In a hand-wound trailer jack, a crank drives a screw at right angles, one to one. This is the gear on the screw. Distances run along the screw from the point where the two axes cross.

- The mating gear has 10 straight bevel teeth, module 3, 20 degrees, with a 2.4 mm addendum, on a 45 degree pitch cone. Its 29 mm rim trims the 7.5 mm face to 6.8 mm at the pitch line.
- The screw's stem is 11.9 mm in diameter and starts at 10 mm.
- A 4 x 20 mm spring pin crosses the stem at 22 mm and carries the torque.
- A loose shim, 18 mm outside, has its face at 27 mm. The gear must turn free of it.
- The surrounding tube has a 46.8 mm bore, with a rib along one side that comes to 18 mm from the screw's axis.
- Torque is 8.4 Nm, by hand, with grease renewed rarely.
- 100,000 a year.

Cutting bevel teeth one by one is slow at 100,000 a year, so the gear is pressed and sintered in steel, teeth and all.

It repeats the mate's 10 teeth and 29 mm rim, which trims the 7.5 mm face to 6.8 mm at the pitch line. At the mean pitch radius of 12.1 mm, 8.4 Nm puts about 690 N on the teeth. Each tooth is thinned by 0.35 mm, so pressed teeth on loose shafts don't bind. A conical web closes the tooth gaps at the back. It ties the teeth together and keeps the front and back punches from meeting.

Behind the teeth a 20 mm hub runs to 26.7 mm, leaving 0.3 mm to the shim. The bore is 12.2 mm, which leaves a 3.9 mm wall around the stem. The 4 mm cross hole at 22 mm is drilled before hardening, since a press can't form it. The 20 mm pin then just fills the hub from side to side.

The part in CadQuery (millimetres):

```python
"""Screw gear."""

from math import acos, cos, pi, radians, sin, sqrt, tan
import cadquery as cq

CRANK_X = -266
THRUST_X = -238
OIL_X = -244
MODULE, TEETH, FACE, BACKLASH = 3, 10, 7.5, 0.35
GEAR_D, LAND, FRONT, GEAR_HUB, GEAR_BORE = 29, 0.3, 10.5, 20, 12.2
WEB_AT, WEB_DRAFT, HEEL = 16, 20, 17.6
PITCH_R, ADDENDUM, PRESSURE = MODULE * TEETH / 2, 0.8 * MODULE, radians(20)
CONE = PITCH_R * sqrt(2)
SHIM_T = 1
END_PLAY = 0.3
PIN_D = 4
SCREW_GEAR_BACK, SCREW_PIN_AT = THRUST_X - CRANK_X - SHIM_T - END_PLAY, OIL_X - CRANK_X


def mitre_gear(back):
    """The cones meet at the origin; a tooth lies along x."""
    base, toe = CONE * cos(PRESSURE), 1 - FACE / CONE
    tip, rim = ADDENDUM / sqrt(2), GEAR_D / 2
    crown = (rim - LAND) * (PITCH_R - tip) / (PITCH_R + tip)

    def flank(r, side):
        roll = acos(min(base / r, 1))
        half = (pi * MODULE + 2 * BACKLASH) / 4 / CONE + tan(roll) - roll - tan(PRESSURE) + PRESSURE
        return r * cos(half) - CONE, side * r * sin(half)

    middle, top = CONE + MODULE / 4, CONE + 1.2 * MODULE
    section = (
        cq.Workplane(cq.Plane(origin=(PITCH_R, 0, PITCH_R), xDir=(1, 0, -1), normal=(1, 0, 1)))
        .moveTo(*flank(base, -1))
        .threePointArc(flank(middle, -1), flank(top, -1))
        .lineTo(*flank(top, 1))
        .threePointArc(flank(middle, 1), flank(base, 1))
        .lineTo(*flank(CONE - MODULE, 0.85))
        .lineTo(*flank(CONE - MODULE, -0.85))
        .close()
    )
    outline = section.val().fillet2D(0.3 * MODULE, section.vertices("<X").vals())
    gap = cq.Solid.makeLoft([outline.scale(share) for share in (0.5, 1.2)], True)

    gear = (
        cq.Workplane("XZ")
        .polyline([(0, FRONT), (2 * toe * PITCH_R - FRONT, FRONT), (toe * (PITCH_R + tip), toe * (PITCH_R - tip)),
                   (rim - LAND, crown), (rim, crown), (rim, HEEL), (0, HEEL)])
        .close()
        .revolve(360, (0, 0), (0, 1))
    )
    for i in range(TEETH):
        gear = gear.cut(cq.Workplane(obj=gap.rotate((0, 0, 0), (0, 0, 1), (i + 0.5) * 360 / TEETH)))
    web = (
        cq.Workplane("XZ")
        .polyline([(0, WEB_AT - rim * tan(radians(WEB_DRAFT))), (rim, WEB_AT), (rim, HEEL), (GEAR_HUB / 2, HEEL),
                   (GEAR_HUB / 2, back), (0, back)])
        .close()
        .revolve(360, (0, 0), (0, 1))
    )
    bore = cq.Workplane("XY").circle(GEAR_BORE / 2).extrude(back + 1)
    return gear.union(web).cut(bore)


pin_hole = (
    cq.Workplane("YZ", origin=(0, 0, SCREW_PIN_AT))
    .circle(PIN_D / 2)
    .extrude(GEAR_HUB, both=True)
)

result = mitre_gear(SCREW_GEAR_BACK).cut(pin_hole)
```
